People can put a hand into the scanner slot at the end of this vehicle, and a swivelling twin-wheel caster turns just behind it. Something must close the way.

Datum: x forward from the end cross plate's face, y from the vehicle's middle, z up from the floor.

- The caster swivels about x = -175 and sweeps a radius of 221.
- The slot is open from z = 138 to 190. The skin over it has its inner face at x = 191, and the space behind that skin is free up to z = 240.
- A post's side face is at y = 350 and a bracket's at y = 795. Both have metal from x = 45 to 90 at these heights, and both can be welded to.
- The skirt's bottom pan has its top at z = 23, and may rise by 3.
- A scanner looks along x = 107 and must not be blocked.
- A hand may push with 250 N.
- Make 80 a year.

The caster's sweep ends at x = 46 and the scanner's line runs at x = 107, so the guard has to stand between them. An upright plate with its rear face at x = 75 leaves 29 mm to the wheels and 29 to the scanner's line.

It is laser-cut from 3 mm S355, folded once, and welded to post and bracket. The space between them is 445 mm, and a plate of that length may not go in. So it is 443 long, which leaves 1 mm at each end for the welds to bridge. It is 174 high, from z = 26 to 200. The lower edge keeps the 3 mm that the pan may rise, and the upper edge stands 10 above the slot's opening.

With both ends welded, and without help from the lip, a 250 N push in the middle gives 250 x 443/8 = 13.8 N m. Over a modulus of 174 x 3²/6 = 261 mm³ that is 53 MPa, and the plate gives by about 1.4 mm. For strength, no folds or ribs are needed.

A flat plate alone, though, does not close the way. Over it, a hand tilted up by 25° has 38 mm of room between the skin's lower edge and the plate's upper one, and the wheels turn about 60 mm beyond that edge. So the upper edge has a lip, folded forward to x = 186, 5 short of the skin. The lip's underside at z = 197 stays 7 above the slot, so it doesn't block the scanner.

The lip is weakest at a front corner, where a 250 N push upward acts 108 mm from the upright part. If only 108 mm of the fold carries it, that is 27 N m over 108 x 3²/6 = 162 mm³, or 167 MPa, under half of the steel's 355.

CAD program (build123d, mm):

```python
"""Caster guard. From the post to the bracket, to keep hands in the scanner slot off a caster.

Drawn about itself: x runs across the vehicle from the plate's middle, y up from its lower edge (the brief's z = 26), z forward from its rear face (the brief's x = 75)."""

from build123d import *

SKIRT_LOW = 20
LINER_T = 3
LINER_TOP = 200
PILLAR_Y = 255
PILLAR_W = 190
PAN_TOP = SKIRT_LOW + LINER_T  # top of the skirt's bottom pan
POST_LOW = PAN_TOP + 3  # the guard's lower edge: the pan may rise by 3
MEMBER_T = 10
TIE_Y = 800
GUARD_Y = (PILLAR_Y + PILLAR_W / 2, TIE_Y - MEMBER_T / 2)
GUARD_GAP = 1  # at each end, so that the guard goes in; the welds bridge it
GUARD_L = GUARD_Y[1] - GUARD_Y[0] - 2 * GUARD_GAP
GUARD_H = LINER_TOP - POST_LOW
LIP = 111  # from the rear face forward to the brief's x = 186, 5 short of the skin
LIP_R = 6  # inside radius of the fold

with BuildPart() as guard:
    Box(GUARD_L, GUARD_H, LINER_T, align=(Align.CENTER, Align.MIN, Align.MIN))
    with Locations((0, GUARD_H, 0)):  # the lip keeps a hand from passing over the upper edge
        Box(GUARD_L, LINER_T, LIP, align=(Align.CENTER, Align.MAX, Align.MIN))
    fillet(guard.edges().sort_by_distance((0, GUARD_H - LINER_T, LINER_T))[0], LIP_R)
    fillet(guard.edges().sort_by_distance((0, GUARD_H, 0))[0], LIP_R + LINER_T)

result = guard.part
```
